Where cables enter and leave a robot's turning joint they must be held so that all twisting happens between the two places. A split clamp squeezes a soft bung round them; this is the bung.

- Clamp: a round seat, Ø44 and 16 mm long, between end lips of 40 mm bore. Two half-round ribs, 3.8 mm wide, stand opposite each other and reach in to 20.1 mm from the axis.
- Leads: two of Ø9, one of 7, three of 6, two of 5 and three of 4. All must pass inside the lips.
- The leads twist by up to 165° each way. They may neither turn nor creep in the bung.
- Each lead is laid in with its plug already on.
- The upper bung also keeps dust out of the cabinet.
- Grease may reach it. 600 a year.

Grip comes from squeezing. The bung is Ø47 and the seat 44, so closing the clamp takes 12% off its area and presses the rubber onto every lead. Each hole is also 0.3 mm smaller than its lead. NBR stands the grease.

The two thick leads lie side by side in the middle, on an 11 mm circle, and the other nine lie on a 30 mm circle. The outermost lead then reaches to Ø37, inside the lips. The thinnest rubber between two holes is about 1.9 mm.

Two notches, 4 mm wide and reaching in to 20 mm from the axis, take the clamp's ribs and stop the bung from turning.

It is cut by water jet from 16 mm sheet, with its notches and holes in the same run, so no mould is needed. A laser would char rubber this thick, and a drill would push it aside and leave the holes rough and off size. At fitting it is slit to its holes, and the leads are pressed in from the side.

CAD program (CadQuery, mm):

```python
"""Cable bung. It is slit to its holes for fitting."""

import math
import cadquery as cq

def circle(pcd, count, start=0.0, about=(0, 0)):
    turns = [math.radians(start + 360 * k / count) for k in range(count)]
    return [(about[0] + pcd / 2 * math.cos(t), about[1] + pcd / 2 * math.sin(t)) for t in turns]


LANE_D = {"J1 power": 9, "J2 power": 9, "J4 encoder": 5, "earth": 4, "J2 encoder": 6, "J1 encoder": 6, "J3 power": 7, "air": 4, "J4 power": 6, "J3 encoder": 5, "tool": 4}
LANES = dict(zip(LANE_D, circle(11, 2, 180) + circle(30, 9, 30)))
BUNG_D, BUNG_T, BUNG_SEAT, BUNG_KEY, LANE_GRIP = 47, 16, 44, 4, 0.3

bung = cq.Workplane("XY").circle(BUNG_D / 2)
for name, at in LANES.items():
    bung = bung.pushPoints([at]).circle((LANE_D[name] - LANE_GRIP) / 2)
bung = bung.extrude(BUNG_T)

keys = (
    cq.Workplane("XY")
    .pushPoints(circle(BUNG_D, 2))
    .slot2D(BUNG_D - BUNG_SEAT + BUNG_KEY, BUNG_KEY)
    .extrude(BUNG_T)
)

result = bung.cut(keys)
```
